This part joins the incoming conductor to the top contact of an outdoor 100 A fuse cutout. Dimensions are from the axis of an M10 clamping bolt and from the steel bar on which the part sits.

- Clamped on top of it: the contact strip, 30 mm wide, and a hood. Both end 20 mm behind the bolt.
- Two 5 mm spring pins, 12 mm behind the bolt and 8 mm either side, line up the stack. This part must grip them.
- Behind it stands a porcelain head, its side 33 mm from the bolt and its top 3 mm above the seat.
- The conductor's lug has a 10.5 mm hole and is bolted to this part's rear face with an M10 carriage bolt (10 mm square neck). A 4 mm steel plate, reaching 21 mm above and below that bolt, backs the joint.
- Conductor weight: 100 N. The whole assembly leans 25° forward.
- Rain and ice for decades.
- 20,000 a year.

The current has to turn from a flat clamped joint to an upright lug, so this is a plain angle of 3 × 30 mm copper, stamped in a progressive die and tinned for its bolted joints. The full strip carries 100 A / 90 mm², or 1.1 A/mm².

The bend has a 4 mm inside radius and begins 20.5 mm behind the bolt. That is just past the 20 mm edge of the strips on top, so they lie flat. The upright's rear face then stands 5.5 mm clear of the porcelain. The lug's bolt is 32 mm above the seat, 29 mm above the porcelain's top, which leaves room for lug and washer.

Leaning 25°, the conductor puts 42 N square to the upright. At the bend that makes 42 × 30.5 / 45 mm³, about 29 MPa.

An 11 mm square hole keeps the carriage bolt from turning. The two pin holes are 5.0 mm so that the spring pins grip, and their edges stay 6 mm clear of the bend.

CAD program (CadQuery, mm):

```python
"""Upper terminal."""

import cadquery as cq

TOP_SEAT = 184
BOLT_X = 72
BOLT_HOLE_D = 11
SQUARE = 11
KEY_D = 5
KEYS = [(-12, -8), (-12, 8)]
STRIP_W = 30
STRIP_END = 14
CORNER = 2.5
BAR_T = 5
TERMINAL_T = 3
TERMINAL_X = 44.5
TOP_STUD_Z = 221
STUD_END = 21
TERMINAL_Z = TOP_SEAT + BAR_T
BEND_R = 4

UPRIGHT_X = BOLT_X - TERMINAL_X - TERMINAL_T / 2
TOP_STUD_H = TOP_STUD_Z - TERMINAL_Z


def strip(t, x, z, width, radius, corner=CORNER):
    """A bent strip with rounded ends."""
    inner, outer = x - t / 2, x + t / 2
    return (
        cq.Workplane("XZ")
        .polyline([(-STRIP_END, 0), (outer, 0), (outer, z), (inner, z), (inner, t), (-STRIP_END, t)])
        .close()
        .extrude(width / 2, both=True)
        .edges(cq.selectors.NearestToPointSelector((outer, 0, 0)))
        .fillet(radius + t)
        .edges(cq.selectors.NearestToPointSelector((inner, 0, t)))
        .fillet(radius)
        .edges("(|Z and <X) or (|X and >Z)")
        .fillet(corner)
    )


def terminal(stud_h):
    square = cq.Workplane("XY").box(2 * TERMINAL_T, SQUARE, SQUARE).translate((UPRIGHT_X, 0, stud_h))
    return (
        strip(TERMINAL_T, UPRIGHT_X, stud_h + STUD_END, STRIP_W, BEND_R)
        .copyWorkplane(cq.Workplane("XY", origin=(0, 0, TERMINAL_T)))
        .pushPoints([(0, 0)])
        .hole(BOLT_HOLE_D)
        .cut(square)
    )


result = (
    terminal(TOP_STUD_H)
    .copyWorkplane(cq.Workplane("XY", origin=(0, 0, TERMINAL_T)))
    .pushPoints([(-x, y) for x, y in KEYS])
    .hole(KEY_D)
)
```
